The wrist of a press-loading robot has an open bay on each side. One holds a belt drive and the other holds leads. One design of cover must close both.

Positions are from the bend axis, on the bay's rim face, with x towards the elbow.

- The rim is a long oval: half circles of 49.5 mm radius about x = 0 and x = 120.
- Its opening reaches 42.5 mm to each side and ends at x = 153. Metal stands in round the screw holes.
- M4 threads, 7 mm deep, lie at (40, 39), (40, −39) and (161, 0).
- A 1 mm shim at each screw sets the gap, in which a foam gasket seals.
- Pulleys and screw heads stand up to 10.2 mm above the rim and turn at up to 4,400 rpm.
- The cover may stand at most 25 mm above the rim, with nothing that catches on a die or sheet.
- It will be knocked by pressings, in oil mist.
- Volume: 600 a year.

Sheet metal would dent into the belt, so I cast the cover in A356. At 600 a year a sand pattern pays where a die would not.

The cover is 14 mm high with a 3.5 mm roof. Inside it is 10.5 mm deep, and the shims add 1 mm, which leaves 1.3 mm over the tallest screw heads. The outline follows the rim 1 mm inside it, so a small casting error does not overhang. The hollow repeats the bay's opening. That gives the gasket a land 6 mm wide and leaves solid metal at the three screws.

Screw heads sink into 4.5 mm counterbores, and the outer edge has a 6 mm radius, so little can catch. The sides have 3° of draft outside and 2° inside, to leave the sand. The shape is symmetrical about its long axis, so the same casting fits either side. Only the rim is faced and the holes drilled.

The model, in OpenSCAD:

```openscad
// Wrist cover. z = 0 is its own rim, which the shims hold 1 mm above the bay's rim face; z points outward.

$fn = 180;
eps = 0.01;

CLEAR = 4.5;      // ISO 273 medium, M4
SINK = [8, 4.5];  // counterbore for an M4 cap screw: diameter, depth

OVAL = 120;
BAY_R = 42.5;
BAY_X = 153;
BAY_FILLET = 3;
BAY_TAPER = 2;
COVER_SPOTS = [[40, 39], [40, -39], [161, 0]];
COVER_BOSS = 13;
COVER_R = 48.5;
COVER_H = 14;
COVER_WALL = 3.5;
COVER_EDGE = 6;
COVER_TAPER = 3;

// Points of an arc [centre, radius, from, to], moved into the outline by inset.
// The angles are those of the outline's outward normal; a hollow arc has a negative radius.
function arc(a, inset = 0) =
    let (n = ceil($fn * abs(a[3] - a[2]) / 360))
    [for (i = [0:n])
        let (t = a[2] + (a[3] - a[2]) * i / n)
        a[0] + (a[1] - inset) * [cos(t), sin(t)]];

// The opening in each cheek, with the bosses of the cover's screws standing in.
function belt_bay(inset) =
    let (
        f = BAY_FILLET,
        b = COVER_BOSS / 2,
        spot = COVER_SPOTS[0],
        left = spot[0] - b - f,
        right = spot[0] + b + f,
        y = BAY_R - f,
        end_x = BAY_X - f,
        turn = acos((end_x - OVAL) / (BAY_R - f)),
        end_y = (BAY_R - f) * sin(turn),
        step = 360 / $fn,
        arcs = [
            [[end_x, -end_y], f, -turn, 0],
            [[end_x, end_y], f, 0, turn],
            [[OVAL, 0], BAY_R, turn + step, 90],
            [[right, y], f, 90, 180],
            [spot, -b, 180, 0],
            [[left, y], f, 0, 90],
            [[0, 0], BAY_R, 90, 270],
            [[left, -y], f, 270, 360],
            [COVER_SPOTS[1], -b, 360, 180],
            [[right, -y], f, 180, 270],
            [[OVAL, 0], BAY_R, 270, 360 - turn - step]
        ]
    )
    [for (a = arcs) each arc(a, inset)];

module cover_skin() {
    fillet_r = COVER_R - COVER_EDGE / cos(COVER_TAPER)
        - (COVER_H - COVER_EDGE) * tan(COVER_TAPER);
    profile = concat(
        [[0, 0], [COVER_R, 0]],
        arc([[fillet_r, COVER_H - COVER_EDGE], COVER_EDGE, COVER_TAPER, 90]),
        [[0, COVER_H]]
    );
    hull()
        for (x = [0, OVAL])
            translate([x, 0, 0])
                rotate_extrude()
                    polygon(profile);
}

module cover_room() {
    levels = [-eps, COVER_H - COVER_WALL];
    points = [for (z = levels) for (p = belt_bay(z * tan(BAY_TAPER))) [p[0], p[1], z]];
    n = len(points) / 2;
    polyhedron(
        points = points,
        faces = concat(
            [[for (i = [0:n - 1]) i]],
            [[for (i = [0:n - 1]) 2 * n - 1 - i]],
            [for (i = [0:n - 1]) [i, n + i, n + (i + 1) % n]],
            [for (i = [0:n - 1]) [i, n + (i + 1) % n, (i + 1) % n]]
        ),
        convexity = 6
    );
}

module wrist_cover_holes() {
    for (spot = COVER_SPOTS)
        translate(spot) {
            translate([0, 0, -1])
                cylinder(d = CLEAR, h = COVER_H + 2);
            translate([0, 0, COVER_H - SINK[1]])
                cylinder(d = SINK[0], h = SINK[1] + 1);
        }
}

difference() {
    cover_skin();
    cover_room();
    wrist_cover_holes();
}
```
